In a robot arm, this part stands on the turning base joint and holds the shoulder's drive. The origin is where the vertical turning axis z meets the shoulder axis y.

The base joint's output face, 88 mm across, lies at z = −81. It has a 40 mm pilot 3 mm high, eight M6 threads on a 76 mm circle, 15° to each side of the x and y axes, and a 6 mm dowel on that circle at +x. Cables rise through its middle. The shoulder drive's 93 mm barrel enters towards −y until its 114 mm flange seats at y = 31; twelve M4 screws on a 104 mm circle, 30° apart and the first 15° from the x axis, hold it. A cover is screwed on with M3 at (−57, 23, 0) and (−44, 0, −75), and leaves a ball of 75.5 mm radius and, below it, a round neck that narrows from 59.5 mm radius at z = −40 to 57.6 mm at z = −81. Either joint can apply 233 N m. Yearly need: 100.

Two drives at right angles need two accurate faces in one stiff piece, so I mill it from a block of 6061-T6. A foot and an upright ring are enough.

The foot is 12 mm thick, with a 40 mm register for the pilot and a 30 mm hole for the cables. The ring is 15 mm deep and 114 mm across, the size of the drive's flange. It grips only the front of the barrel, so the brake and electronics behind stay open for wiring.

Below the bore the ring runs down into a leg 88 mm wide and 15 mm thick. The base joint's 233 N m twists that section with about 39 MPa. When the arm is raised, the same sideways push also bends the leg across its 15 mm: if it lands as high above the foot as it is far from the turning axis, that is another 233 N m, or 71 MPa. Together they come to about 98 MPa, well within the alloy's yield of 276 MPa. A steeper arm bends the leg more, and it would yield where the push lands nearly four times as high as it is far out. At the end of the raised arm, 0.75 m above the foot, that takes about 1.2 kN. The robot tips first: it weighs 210 kg, or 2060 N, its castors stand at most 0.4 m to the front and rear of its middle, and the arm's end is then 1.5 m above the ground, so 2060 × 0.4 / 1.5, or about 550 N, is enough. Round the bore the metal is thinner, but the drive's flange is screwed to it there and stiffens it.

The M4 threads go right through the ring, and the cover's two M3 threads are blind holes, one in the ring's flank and one in the foot's.

The model, in CadQuery:

```python
"""Shoulder housing."""

import math
import cadquery as cq

TURN_FACE = -81
SHOULDER_FACE = 84
OUTPUT_ANGLES = (15, 75, 105, 165, 195, 255, 285, 345)
PILOT_H = 3
FIT = 0.04
DOWEL_PLAY = 0.1
PLATE_T = 2

# The large joint cartridge
LENGTH = 46  # of the reducer
FLANGE_D, FLANGE_CIRCLE, FLANGE_SCREWS, FLANGE_THREAD = 114, 104, 12, 4
OUTPUT_D, OUTPUT_CIRCLE, OUTPUT_THREAD, PILOT_D = 88, 76, 6, 40
SEAT_T = 5  # the motor housing's flange
BARREL_D = 93
GRIP = 12  # the thickness that the output screws pass through

SHOULDER_RING_Y = (16, SHOULDER_FACE - LENGTH - PLATE_T - SEAT_T)
ANCHORS = ((57, 23, 0), (44, 0, -75))  # radius, y, z
PITCH = {3: 0.5}
CLEAR = {6: 6.6}


def on_circle(d, angles):
    return [(d / 2 * math.cos(math.radians(a)), d / 2 * math.sin(math.radians(a))) for a in angles]


def tapped(d, depth, at):
    """A blind thread along +x, drilled three pitches deeper."""
    face = cq.Workplane("YZ", origin=at)
    drilled = face.circle((d - PITCH[d]) / 2).extrude(depth + 3 * PITCH[d])
    return cq.Workplane("YZ", origin=at).circle(d / 2).extrude(depth).union(drilled)


def shoulder_foot():
    r, y = OUTPUT_D / 2, SHOULDER_RING_Y[1]
    return (
        cq.Workplane("XY", origin=(0, 0, TURN_FACE))
        .moveTo(r, 0)
        .lineTo(r, y)
        .lineTo(20, r + 2)
        .lineTo(-20, r + 2)
        .lineTo(-r, y)
        .lineTo(-r, 0)
        .threePointArc((0, -r), (r, 0))
        .close()
        .extrude(GRIP)
        .edges("|Z and >Y")
        .fillet(10)
    )


def shoulder_ring():
    """A ring with a straight leg down to the foot, and the bore that takes the cartridge."""
    y0, y1 = SHOULDER_RING_Y
    face = cq.Workplane("XZ", origin=(0, y1, 0))
    leg = face.center(0, TURN_FACE / 2).rect(OUTPUT_D, -TURN_FACE).extrude(y1 - y0)
    bore = cq.Workplane("XZ", origin=(0, y1, 0)).circle((BARREL_D + FIT) / 2).extrude(y1 - y0)
    screws = (
        cq.Workplane("XZ", origin=(0, y1, 0))
        .polarArray(FLANGE_CIRCLE / 2, 180 / FLANGE_SCREWS, 360, FLANGE_SCREWS)
        .circle(FLANGE_THREAD / 2)
        .extrude(y1 - y0)
    )
    return (
        cq.Workplane("XZ", origin=(0, y1, 0))
        .circle(FLANGE_D / 2)
        .extrude(y1 - y0)
        .union(leg)
        .edges("|Y")
        .filter(lambda e: -40 < e.Center().z < -30)
        .fillet(10)
        .cut(bore)
        .faces(">Y")
        .edges(cq.selectors.NearestToPointSelector((0, y1, 0)))
        .chamfer(0.5)
        .cut(screws)
    )


def make_shoulder_housing():
    """Stands on the base turn's output, and holds the shoulder's cartridge."""
    base = (0, 0, TURN_FACE)
    passage = cq.Workplane("XY", origin=base).circle(30 / 2).extrude(GRIP)
    pilot = cq.Workplane("XY", origin=base).circle((PILOT_D + FIT) / 2).extrude(PILOT_H + 1)
    screws = (
        cq.Workplane("XY", origin=base)
        .pushPoints(on_circle(OUTPUT_CIRCLE, OUTPUT_ANGLES))
        .circle(CLEAR[OUTPUT_THREAD] / 2)
        .extrude(GRIP)
    )
    dowel = (
        cq.Workplane("XY", origin=base)
        .moveTo(OUTPUT_CIRCLE / 2, 0)
        .circle((OUTPUT_THREAD + DOWEL_PLAY) / 2)
        .extrude(GRIP)
    )
    housing = (
        shoulder_foot()
        .union(shoulder_ring())
        .cut(pilot)
        .faces("<Z")
        .edges(cq.selectors.NearestToPointSelector(base))
        .chamfer(0.5)
        .cut(passage)
        .cut(screws)
        .cut(dowel)
    )
    for radius, y, z in ANCHORS:
        housing = housing.cut(tapped(3, 6.5, (-radius, y, z)))
    return housing


result = make_shoulder_housing()
```
